Carry 450 A from three ceramics up to a busbar. Datum: heat sink face and module centre, x lengthwise.

The ceramics' pads lie at z = 4.28, y = -5 to 4, each 6.65 mm wide, at x = -32.2, -7.7 and 16.8; each gives 150 A. The busbar's M6 screw stands at (-28, 0), with its seat at z = 30.5 and a loose nut in the lid below, whose top is at 29. The lid is lowered over this part from above. It has a sleeve at (-28, -8.5), 19.5 x 1.9 mm, up to a roof at z = 27, then a slot 15 mm wide. Epoxy fills the sleeve round the part.

Two other terminals' bars lie overhead from y = -5.75 to 1.6, lowest face at z = 12.55. Their legs, 6 mm wide, stand from y = 3.6 outward at x = -24.5, -16.8, 0, 7.7, 24.5 and 32.2. Another upright begins at x = -9.25 in the sleeve's plane. Gel insulates. The busbar may pull with 100 N; heat cycles must not crack the solder.

One strip of 1.5 mm half-hard copper can do it all, stamped, bent and nickel plated. Three feet, 6 x 5.5 mm, turn up into legs and back into a flat bar centred at z = 10.5, which leaves 1.3 mm of gel under the next bar. Each leg has 9 mm² for 150 A, and the U shape gives when the housing expands.

The lug sits at one end, so 300 A must run along the bar towards the two farther feet. A lip rising from the bar to z = 17 widens it there to over 20 mm²; past the middle foot, 11 mm² is enough.

The upright is 18.5 mm wide in the sleeve. Its shoulders stop 0.2 mm under the roof and the epoxy fills that gap, so most of a pull goes into the lid, not the solder. Above them the lug narrows to 14 mm, passes the slot and is folded over the nut at 1.5 mm inside radius. A 100 N pull gives 100 x 8.5 / 5.25 = 162 MPa at its root. The 6.4 x 7.2 mm hole absorbs the fold's scatter.

CAD program (CadQuery, mm):

```python
"""Output terminal."""

import cadquery as cq

PLATE_L = 106.4
PLATE_W = 61.4
PLATE_T = 3
M6_HOLE = 6.4
FILM_T = 0.1
PLATE_TOP = FILM_T + PLATE_T
WALL = 2
PITCH = 28
BLOCK_TOP = 29
ROOF_Z = BLOCK_TOP - WALL
GLUE_GAP = 0.2
BAR_T, BEND_R, CUT_R = 1.5, 1.2, 0.75
LUG_W, LUG_END, LUG_R, UPRIGHT_Y = 14, 7.5, 1.5, -8.5
LUG_SLOT = 0.8  # the hole is this much oblong, for the scatter of the fold
SHOULDER_W, SHOULDER_Z = 18.5, ROOF_Z - GLUE_GAP  # the upright is wider than its lug, and bears under the block's roof
LIP_L, LIP_TOP = 17.2, 17  # a lip from the upright widens the bar where it carries two substrates' current
FOOT_W, FOOT_L, FOOT_X, LEG_Y, BAR_Z, BAR_PITCH = 6, 5.5, 7.7, 4.35, 10.5, 2.8
BAR_NEAR, BAR_FAR, BAR_END = -5.75, 1.6, 1.5
MID_R = BEND_R + BAR_T / 2
FOLD_R = BAR_T  # the lug is folded after plating, which a tighter radius would craze
TERMINALS = {  # x of the lug, x of the foot on its substrate, z of the bar
    "Output": (-PITCH, -FOOT_X, BAR_Z),
    "Plus": (PITCH, FOOT_X, BAR_Z + BAR_PITCH),
    "Minus": (0, 0, BAR_Z + 2 * BAR_PITCH)}
CERAMIC_T = 0.38
SUBSTRATE_PITCH = 24.5
FOIL_T = 0.3
SOLDER_T = 0.2
PAD_IN = 9
PAD_OUT = 22
CHIP_Y = (PAD_IN + PAD_OUT) / 2
ISLAND_TOP = PLATE_TOP + SOLDER_T + CERAMIC_T + 2 * FOIL_T
SOLE_Z = ISLAND_TOP + BAR_T / 2
SUBSTRATE_XS = (-SUBSTRATE_PITCH, 0, SUBSTRATE_PITCH)


def bar_ends(lug_x, foot_x):
    reach = SUBSTRATE_PITCH + FOOT_W / 2
    return min(lug_x - SHOULDER_W / 2, foot_x - reach) - BAR_END, max(lug_x + SHOULDER_W / 2, foot_x + reach) + BAR_END


def upright_corners(lug_x):
    """Outline (x, z) of an upright, seen from the front with its lug folded: the lip of an outer terminal, two shoulders and the lug."""
    top = BLOCK_TOP + 2 * BAR_T  # clear of the folded lug
    sides = []
    for side in (-1, 1):
        lip = [(LIP_L, LIP_TOP), (SHOULDER_W / 2, LIP_TOP)] if side * lug_x < 0 else []
        half = [*lip, (SHOULDER_W / 2, SHOULDER_Z), (LUG_W / 2, SHOULDER_Z), (LUG_W / 2, top)]
        sides.append([(lug_x + side * x, z) for x, z in half])
    return sides[0] + sides[1][::-1]


def terminal(name):
    """Three feet whose U bends take up expansion, a flat bar, an upright, and the lug that is folded over its nut."""
    lug_x, foot_x, bar_z = TERMINALS[name]
    left, right = bar_ends(lug_x, foot_x)
    corners, feet = upright_corners(lug_x), [x + foot_x for x in SUBSTRATE_XS]
    start, end, lug_z = corners[0][0], corners[-1][0], BLOCK_TOP + BAR_T / 2

    # seen from the side: y, z and bend radius of each corner of the strip
    half_t, foot_end = BAR_T / 2, LEG_Y - MID_R - FOOT_L
    profile = [
        (foot_end, SOLE_Z - half_t, 0),
        (LEG_Y + half_t, SOLE_Z - half_t, BEND_R + BAR_T),
        (LEG_Y + half_t, bar_z + half_t, BEND_R + BAR_T),
        (UPRIGHT_Y + half_t, bar_z + half_t, BEND_R),
        (UPRIGHT_Y + half_t, lug_z - half_t, FOLD_R),
        (LUG_END, lug_z - half_t, 0),
        (LUG_END, lug_z + half_t, 0),
        (UPRIGHT_Y - half_t, lug_z + half_t, FOLD_R + BAR_T),
        (UPRIGHT_Y - half_t, bar_z - half_t, BEND_R + BAR_T),
        (LEG_Y - half_t, bar_z - half_t, BEND_R),
        (LEG_Y - half_t, SOLE_Z + half_t, BEND_R),
        (foot_end, SOLE_Z + half_t, 0),
    ]
    strip = (
        cq.Workplane("YZ", origin=(-PLATE_L / 2, 0, 0))
        .polyline([(y, z) for y, z, _ in profile])
        .close()
        .extrude(PLATE_L)
    )
    for y, z, radius in profile:
        if radius:
            strip = strip.edges(cq.selectors.NearestToPointSelector((0, y, z))).fillet(radius)

    # seen from the front: feet and upright
    front_plane = cq.Workplane("XZ", origin=(0, PLATE_W / 2, 0))
    front = (
        front_plane.polyline([(end, bar_z), *corners[::-1], (start, bar_z)])
        .close()
        .extrude(PLATE_W)
        .edges("|Y")
        .filter(lambda e: bar_z + MID_R < e.Center().z < BLOCK_TOP)
        .fillet(CUT_R)
        .union(front_plane.moveTo(0, bar_z).rect(PLATE_L, 2 * BAR_T).extrude(PLATE_W))
        .union(front_plane.pushPoints([(x, bar_z / 2) for x in feet]).rect(FOOT_W, bar_z).extrude(PLATE_W))
    )
    strip = strip.intersect(front)

    # seen from above: the scrap round the bar
    above = cq.Workplane("XY", origin=(0, 0, bar_z - MID_R))
    kept = (
        above.moveTo((left + right) / 2, (BAR_NEAR + BAR_FAR) / 2)
        .rect(right - left, BAR_FAR - BAR_NEAR)
        .extrude(2 * MID_R)
        .union(above.moveTo((start + end) / 2, -CHIP_Y / 2).rect(end - start, CHIP_Y).extrude(2 * MID_R))
        .union(above.pushPoints([(x, CHIP_Y / 2) for x in feet]).rect(FOOT_W, CHIP_Y).extrude(2 * MID_R))
        .edges("|Z")
        .filter(lambda e: left + CUT_R < e.Center().x < right - CUT_R)
        .fillet(CUT_R)
    )
    scrap = above.rect(PLATE_L, PLATE_W).extrude(2 * MID_R).cut(kept)
    strip = strip.cut(scrap)

    # corners of the feet and of the lug
    strip = strip.edges("|Z").edges("<Z").fillet(CUT_R)
    strip = strip.edges("|Z").edges(">Z").fillet(LUG_R)

    hole = (
        cq.Workplane("XY", origin=(lug_x, 0, lug_z))
        .slot2D(LUG_SLOT + M6_HOLE, M6_HOLE, 90)
        .extrude(BAR_T, both=True)
    )
    return strip.cut(hole)


result = terminal("Output")
```
